Upper half of the control desk of a stand-on tow tractor. It covers the steering head and holds the driver's switches and display.

Datum: the handlebar's axis at the desk's top face; u forward, v left, w up.
- Lower half: its rim runs from u = −126 to 252 and is 326 wide. It lies at w = −14 as far as u = 122, then rises at 19°.
- Four seats at w = −32, at u = −30 and 48, v = ±66. M5 screws come up through them and end at w = −24.7.
- A fixed 76 mm bearing housing rises on the axis, with a 5 mm lead beside it. The handlebar's foot hides 60 mm to each side.
- Keyed 22 mm push-in switches for 3 mm panels: stop at (−84, 92), key at (36, −120), horn at (36, 120).
- Display body 62 × 132, bezel 74 × 170, forward of the handlebar and tilted to the driver; two M4 screws 154 apart.
- Tooling must stay cheap: 100 a year.

The switches ask for a 3 mm panel, so the shell is 3 mm ABS, moulded in a simple two-part tool with 1° of draft. Only the display's slope, which holds no switch, is thinner: 3 mm along w, 2.8 mm square to its face. Switch holes, display opening and boss cores all lie along the tool's opening direction and need no slides.

The top is flat round the handlebar, then rises at 19° from u = 122 to face the display to the driver. The display's two screw holes stand square to that slope, so they are drilled afterwards.

A 94 mm hole leaves 9 mm round the bearing housing for the lead, and stays hidden under the handlebar's foot. Four hollow bosses reach down to the seats. Each has a 6 mm hole, 8.5 mm deep, for a melted-in M5 insert, since screws in bare ABS would not stand repeated opening. The outer edges are rounded 9 mm where hands rest.

The part in build123d (millimetres):

```python
"""Desk top."""

import functools
import math
from build123d import *

CLEARANCE = {3: 3.4, 4: 4.5, 5: 5.5, 6: 6.6, 8: 9, 10: 11, 12: 13.5, 16: 17.5}  # ISO 273, medium
PANEL_NOTCH = (3.2, 2.1)  # wide and deep: keys a 22 mm switch, to IEC 60947-5-1
SIDES = (-1, 1)  # right, left
UP = (0, 0, 1)
DOWN = (0, 0, -1)
LEFT = (0, 1, 0)
CUT = Mode.SUBTRACT


def sin(degrees):
    return math.sin(math.radians(degrees))


def cos(degrees):
    return math.cos(math.radians(degrees))


def tan(degrees):
    return math.tan(math.radians(degrees))


def facing(point, way, x_way=None):
    """A place at that point whose z axis points that way."""
    return Plane(point, x_dir=x_way or (LEFT if abs(way[0]) > 0.999 else Vector(LEFT).cross(Vector(way)) if abs(way[1]) < 0.001 else Vector(way).cross(Vector(UP))), z_dir=way).location


def spots(place, points, z=0):
    """Places at (x, y) on the plane z of another place."""
    return [place * Pos(x, y, z) for x, y in points]


def oblong(u0, u1, v0, v1, radius=0):
    return [(u0, v0, radius), (u1, v0, radius), (u1, v1, radius), (u0, v1, radius)]


MOULD_WALL, MOULD_DRAFT = 3, 1
DESK_PLAN = [(-126, -106, 22), (-52, -163, 70), (120, -163, 300), (252, -156, 18), (252, 156, 18), (120, 163, 300), (-52, 163, 70), (-126, 106, 22)]  # on the helm's axes
DESK_KNEE = 122
DESK_RAMP = 19
DESK_SKIRT = 14
DESK_EDGE_R = 9
DESK_POST_W, HELM_HOLE = -32, 94
DISPLAY = Pos(DESK_KNEE, 0, 0) * Rot(0, -DESK_RAMP, 0) * Pos(70, 0, 0)
DISPLAY_BODY = (62, 132)
DISPLAY_SCREWS = [(26, s * 77) for s in SIDES]
DESK_STOP, DESK_KEY, DESK_HOLE = (-84, 92), (36, -120), 22
DESK_HORN = (DESK_KEY[0], -DESK_KEY[1])
DESK_BOSSES = [(u, s * 66) for u in (-30, 48) for s in SIDES]
VIEWS = {"x": Plane.YZ, "y": Plane.XZ, "z": Plane.XY}  # corners are (y, z), (x, z) and (x, y)


def outline(corners):
    """A sketch through corners (u, v) or (u, v, radius)."""
    ends = []
    for before, corner, after in zip([corners[-1], *corners], corners, [*corners[1:], corners[0]]):
        p = Vector(*corner[:2])
        if len(corner) < 3 or not corner[2]:
            ends.append((p, None, p))
            continue
        a, b = (Vector(*before[:2]) - p).normalized(), (Vector(*after[:2]) - p).normalized()
        half = a.get_angle(b) / 2
        ends.append((p + a * (corner[2] / tan(half)), p + (a + b).normalized() * (corner[2] / sin(half) - corner[2]), p + b * (corner[2] / tan(half))))
    with BuildSketch() as sketch:
        with BuildLine():
            for (start, middle, end), following in zip(ends, [*ends[1:], ends[0]]):
                if middle is not None:
                    ThreePointArc(start, middle, end)
                if (following[0] - end).length > 1e-5:
                    Line(end, following[0])
        make_face()
    return sketch.sketch


def shifted(corners, by, closed=True):
    """The corners moved to the left of their path; radii follow."""
    moved = []
    for k, corner in enumerate(corners):
        p = Vector(*corner[:2])
        a = (p - Vector(*corners[k - 1][:2])).normalized() if closed or k else None
        b = (Vector(*corners[(k + 1) % len(corners)][:2]) - p).normalized() if closed or k < len(corners) - 1 else None
        a, b = (b if a is None else a), (a if b is None else b)
        q = p + Vector(-a.Y - b.Y, a.X + b.X) * (by / (1 + a.dot(b)))
        radius = corner[2] if len(corner) > 2 else 0
        moved.append((q.X, q.Y, radius and max(radius - by * math.copysign(1, a.cross(b).Z), 0.5)))
    return moved


def prism(view, corners, start, end, mode=Mode.ADD):
    """Extrudes an outline along x, y, z or a plane's normal, from start to end."""
    plane, low = VIEWS[view] if isinstance(view, str) else view, -max(start, end) if view == "y" else min(start, end)
    extrude(plane.offset(low) * outline(corners), abs(end - start), dir=plane.z_dir, mode=mode)


def block(x0, x1, y0, y1, z0, z1, radius=0, mode=Mode.ADD):
    prism("z", oblong(x0, x1, y0, y1, radius), z0, z1, mode)


def rods(view, centres, d, start, end, mode=Mode.ADD):
    """Round bars, or holes, at centres in that view."""
    plane, middle = VIEWS[view] if isinstance(view, str) else view, (start + end) / (-2 if view == "y" else 2)
    with Locations(*spots(plane.location, centres, middle)):
        Cylinder(d / 2, abs(end - start), mode=mode)


def spin(corners, place=Location(), mode=Mode.ADD):
    """Revolves an outline of (radius, z) about the z axis of a place."""
    plane = Plane(place)
    revolve(place * (Plane.XZ * outline(corners)), Axis(plane.origin, plane.z_dir), mode=mode)


def drafted(plane, corners, height, draft):
    """A body that rises from an anticlockwise outline and leans in by its draft."""
    extrude(plane * outline(corners), height, dir=plane.z_dir, taper=draft)


def sink(seats, d, depth, above=0):
    with Locations(*[seat * Pos(0, 0, (above - depth) / 2) for seat in seats]):
        Cylinder(d / 2, depth + above, mode=CUT)


def keyed_holes(view, centres, hole, start, end, mode):
    """Holes for panel switches, each with its notch."""
    rods(view, centres, hole, start, end, mode)
    for u, v in centres:
        prism(view, oblong(u - PANEL_NOTCH[0] / 2, u + PANEL_NOTCH[0] / 2, v, v + hole / 2 + PANEL_NOTCH[1]), start, end, mode)


def peg(place, d, length, mode=Mode.ADD, radius=0):
    """A moulded boss or core: d at its place, where its edge has that radius, growing along z by the draft."""
    spin([(0, 0), (d / 2, 0, radius), (d / 2 + length * tan(MOULD_DRAFT), length), (0, length)], place, mode)


def under_desk(depth):
    """All that lies more than that depth under the desk's top, which is flat round the handlebar and rises to the nose."""
    with BuildPart() as body:
        prism("y", [(-200, -150), (320, -150), (320, (320 - DESK_KNEE) * tan(DESK_RAMP) - depth), (DESK_KNEE, -depth, 90), (-200, -depth)], -250, 250)
    return body.part


def top_hull(wall):
    """The outer body of the desk's top, or the room inside it."""
    with BuildPart() as body:
        drafted(Plane.XY.offset(-DESK_SKIRT - 4), shifted(DESK_PLAN, wall - 4 * tan(MOULD_DRAFT)), 70, MOULD_DRAFT)
        add(under_desk(wall), mode=Mode.INTERSECT)
        fillet([edge for edge in body.edges() if edge.bounding_box().min.Z > -DESK_SKIRT and edge.bounding_box().size.Y < 290 or edge.center().X > DESK_PLAN[3][0] - 6 and edge.center().Z > 20], DESK_EDGE_R - wall)
    return body.part


@functools.cache
def top_room():
    with BuildPart() as room:
        add(top_hull(MOULD_WALL))
        rods("z", [(0, 0)], HELM_HOLE, -8, 0)
        keyed_holes("z", [DESK_STOP, DESK_KEY, DESK_HORN], DESK_HOLE, -8, 0, Mode.ADD)
        u, v = (DISPLAY_BODY[0] / 2 + 1) * cos(DESK_RAMP), DISPLAY_BODY[1] / 2 + 0.3
        block(DISPLAY.position.X - u, DISPLAY.position.X + u + 1, -v, v, -8, 40, 2)
        add(under_desk(0), mode=Mode.INTERSECT)
    return room.part


with BuildPart() as part:
    add(top_hull(0))
    add(top_room(), mode=CUT)
    add(under_desk(DESK_SKIRT), mode=CUT)
    for u, v in DESK_BOSSES:
        peg(Pos(u, v, DESK_POST_W), 10, -DESK_POST_W - 1)
        peg(facing((u, v, -MOULD_WALL), DOWN), 5.2, -DESK_POST_W - MOULD_WALL - 8, CUT)
    rods("z", DESK_BOSSES, 6, DESK_POST_W, DESK_POST_W + 8.5, CUT)  # for the inserts
    sink(spots(DISPLAY, DISPLAY_SCREWS), CLEARANCE[4], 2 * MOULD_WALL, 1)

result = part.part
```
